Behind the smoked dome of a floor scrubber, two optical sensors watch for high obstacles. They need a common mount, 200 a year. Datum: the flat floor of the plastic pocket under the dome, on the centre line, below the sensors' seat face. Each sensor has an M24 thread and a nut 30 mm across flats, weighs 45 g and looks straight ahead. Their axes lie 82 mm to each side and 28 above the floor. Two M6 inserts in the floor stand 40 mm to each side and 28 ahead of the seat face. The pocket is 236 mm wide. At the seat face the dome's underside is 68 mm above the floor in the middle, 56 at the sensors and 47 at 106 mm out. The sensors mustn't shift against each other. Each sensor looks out through an open 58 mm port in the dome, so splashes get in.

Two sensors that must keep their aim belong on one piece. A single fold gives a foot to screw down and an upright face for both, so I laser-cut it from 1.52 mm S235 and bend it once, with a 2 mm inside radius. With 45 g a sensor, strength is no question.

The bracket is 212 mm wide, 12 clear of the pocket at each end. The upright is 58 mm high in the middle. Its top corners are cut down in two slopes, to 36 mm at the ends, because the dome falls away there.

The sensor holes are 24.4 mm. The foot runs forward about 40 mm, under the sensors' heads, and its two 6.6 mm holes lie between them, where a key reaches the screws from above. Powder coat keeps it black behind the smoked dome, and keeps the splashes off the steel.

CAD program (FreeCAD, mm):

```python
"""Eye bracket, drawn where it stands in the machine: the brief's datum is at (0, -404, 778), -y is ahead and z is up."""

import math

import FreeCAD as App
import Part
from FreeCAD import Vector

THIN = 1.52
SIDES = (-1, 1)  # right, left
EYE_X = 82
EYE_Y = -434
EYE_Z = 806
EYE_FLOOR, EYE_POCKET, EYE_PLATE_Y = 778, 118, -404
UP = Vector(0, 0, 1)
FORE = Vector(0, -1, 0)


def mirrored(half):
    return half + [(-x, y) for x, y in half[::-1]]


def folded(front, back, floor, top, thickness, radius, x):
    """The section at x of a sheet that is folded up from its floor, with that inside radius; back and floor are its outer faces."""
    outer = radius + thickness
    bend_y, bend_z = back - outer, floor + outer
    slant = math.sqrt(0.5)

    def line(a, b):
        return Part.makeLine(Vector(x, *a), Vector(x, *b))

    def bend(a, r, b):
        middle = Vector(x, bend_y + r * slant, bend_z - r * slant)
        return Part.Arc(Vector(x, *a), middle, Vector(x, *b)).toShape()

    return Part.Face(Part.Wire([
        line((front, floor), (bend_y, floor)),
        bend((bend_y, floor), outer, (back, bend_z)),
        line((back, bend_z), (back, top)),
        line((back, top), (back - thickness, top)),
        line((back - thickness, top), (back - thickness, bend_z)),
        bend((back - thickness, bend_z), radius, (bend_y, floor + thickness)),
        line((bend_y, floor + thickness), (front, floor + thickness)),
        line((front, floor + thickness), (front, floor)),
    ]))


ON_EYE_FLOOR = [Vector(s * 40, EYE_Y + 2, EYE_FLOOR) for s in SIDES]

half = EYE_POCKET - 12
section = folded(EYE_Y - 9, EYE_PLATE_Y + THIN, EYE_FLOOR, EYE_Z + 30, THIN, 2, -half)
bracket = section.extrude(Vector(2 * half, 0, 0))

points = [Vector(x, 0, z) for x, z in mirrored([(half, 700), (half, EYE_Z + 8), (EYE_X + 8, EYE_Z + 24), (60, EYE_Z + 30)])]
outline = Part.Face(Part.makePolygon(points + points[:1]))
bracket = bracket.common(outline.extrude(FORE * 600))

holes = [Part.makeCylinder(12.2, 5, Vector(s * EYE_X, EYE_PLATE_Y + THIN + 1, EYE_Z), FORE) for s in SIDES]
holes += [Part.makeCylinder(3.3, 5, p - UP, UP) for p in ON_EYE_FLOOR]
bracket = bracket.cut(holes)

result = bracket.removeSplitter()
Part.show(result)
```
